At the end of a sorting belt, all parts that are still on it must be turned off sideways into the last chute. A fixed guide does this.

- Parts: upright cylinders, 40 mm across, 30 mm high, 40 g. A queue pushes with about 2 N.
- Belt: 40 mm wide, its face 21.5 mm above the end roller's axis.
- Mounting: a flat plate beside the belt, 7.5 mm from the belt's near edge. Two M4 screws pass through it at the axis's height, 40 and 56 mm before the axis.
- The guide turns parts toward the far side, at 35 degrees to the belt's run, and touches neither the belt nor its roller.
- 100 a year.

The guide needs an upright face for the screws and an arm over the belt, which is one bend in 2 mm steel sheet, laser cut and zinc plated.

The upright is 64 x 48 mm with two 4.5 mm holes. At its top the sheet turns over the belt as a level flange. The flange's underside is 9.5 mm above the belt, so it clears the belt and still meets a 30 mm part low on its side.

The flange's free edge does the guiding. It is cut at 35 degrees, from a notch at its low end to its full reach, which ends 4 mm short of the belt's far edge. A part that arrives slides along this edge and off the belt. The taper is cut in the flat blank, so the angle needs no second bend.

The notch is there for the bend. A press brake needs a flange about 9 mm high in 2 mm sheet. A taper that ran out to nothing at the bend would be lower than that over the last 7 mm, and would bulge and stand open there. So the blank is notched at that end, 9 mm long and from the flange's edge through the bend to 5 mm below the upright's top. The flange starts 10 mm high, still within 1 mm of the belt's near edge.

The model, in FreeCAD:

```python
"""End guide."""

import math
import FreeCAD as App
import Part
from FreeCAD import Vector

CLEAR = {3: 3.4, 4: 4.5, 5: 5.5, 6: 6.6, 8: 9, 10: 11}

SHEET_T = 2
BEND_R = 2
BELT_Z = 883
BELT_Y = (-240, -695)
CHEEK_SLOTS = (40, 56)
GATE_Z = 914
GATE_SWING = 35
GUIDE_Y = -670
GUIDE_L = 64
GUIDE_H = 48
GUIDE_REACH = 45.5
GUIDE_NOTCH = (9, 5)  # length along the bend, and depth below the upright's top


def folded(width, right, t=SHEET_T, r=BEND_R):
    """Section of a sheet that lies on z = 0, with a flange of that height turned up at its right edge."""
    half = width / 2
    y, z = half - t - r, t + r  # centre of the bend
    c = math.sqrt(0.5)
    outer = Part.Arc(Vector(0, y, 0), Vector(0, y + (r + t) * c, z - (r + t) * c), Vector(0, half, z))
    inner = Part.Arc(Vector(0, half - t, z), Vector(0, y + r * c, z - r * c), Vector(0, y, t))
    return Part.Face(Part.Wire([
        Part.LineSegment(Vector(0, -half, t), Vector(0, -half, 0)).toShape(),
        Part.LineSegment(Vector(0, -half, 0), Vector(0, y, 0)).toShape(),
        outer.toShape(),
        Part.LineSegment(Vector(0, half, z), Vector(0, half, right)).toShape(),
        Part.LineSegment(Vector(0, half, right), Vector(0, half - t, right)).toShape(),
        Part.LineSegment(Vector(0, half - t, right), Vector(0, half - t, z)).toShape(),
        inner.toShape(),
        Part.LineSegment(Vector(0, y, t), Vector(0, -half, t)).toShape(),
    ]))


SIDE_CORNER = SHEET_T + BEND_R
GUIDE_Z = GATE_Z + SHEET_T - GUIDE_H / 2
GUIDE_HOLES = [Vector(BELT_Y[1] + s - GUIDE_Y, BELT_Z - GUIDE_Z, 0) for s in CHEEK_SLOTS]


def make_end_guide():
    """Its flange crosses the belt at 35 degrees, and turns all that is left into the last chute.

    Here x runs against the belt's travel, y up, and z from the upright toward the belt.
    The origin lies on the upright's outer face, 25 mm before the roller's axis and 9 mm above it."""
    run = (GUIDE_REACH - SIDE_CORNER) / math.tan(math.radians(GATE_SWING))
    guide = folded(GUIDE_H, GUIDE_REACH).extrude(Vector(GUIDE_L, 0, 0))

    slope = Part.Face(Part.makePolygon([
        Vector(GUIDE_L, -GUIDE_H, SIDE_CORNER),
        Vector(GUIDE_L, -GUIDE_H, GUIDE_REACH),
        Vector(GUIDE_L - run, -GUIDE_H, GUIDE_REACH),
        Vector(GUIDE_L, -GUIDE_H, SIDE_CORNER),
    ])).extrude(Vector(0, 2 * GUIDE_H, 0))
    guide = guide.cut(slope)

    # notch where the flange would be too low to fold
    notch = Part.makeBox(2 * GUIDE_NOTCH[0], 2 * GUIDE_NOTCH[1], 2 * GUIDE_REACH,
                         Vector(GUIDE_L - GUIDE_NOTCH[0], GUIDE_H / 2 - GUIDE_NOTCH[1], -GUIDE_REACH))
    guide = guide.cut(notch)

    for point in GUIDE_HOLES:
        guide = guide.cut(Part.makeCylinder(CLEAR[4] / 2, SHEET_T, point))
    return guide.removeSplitter()


result = make_end_guide()
Part.show(result)
```
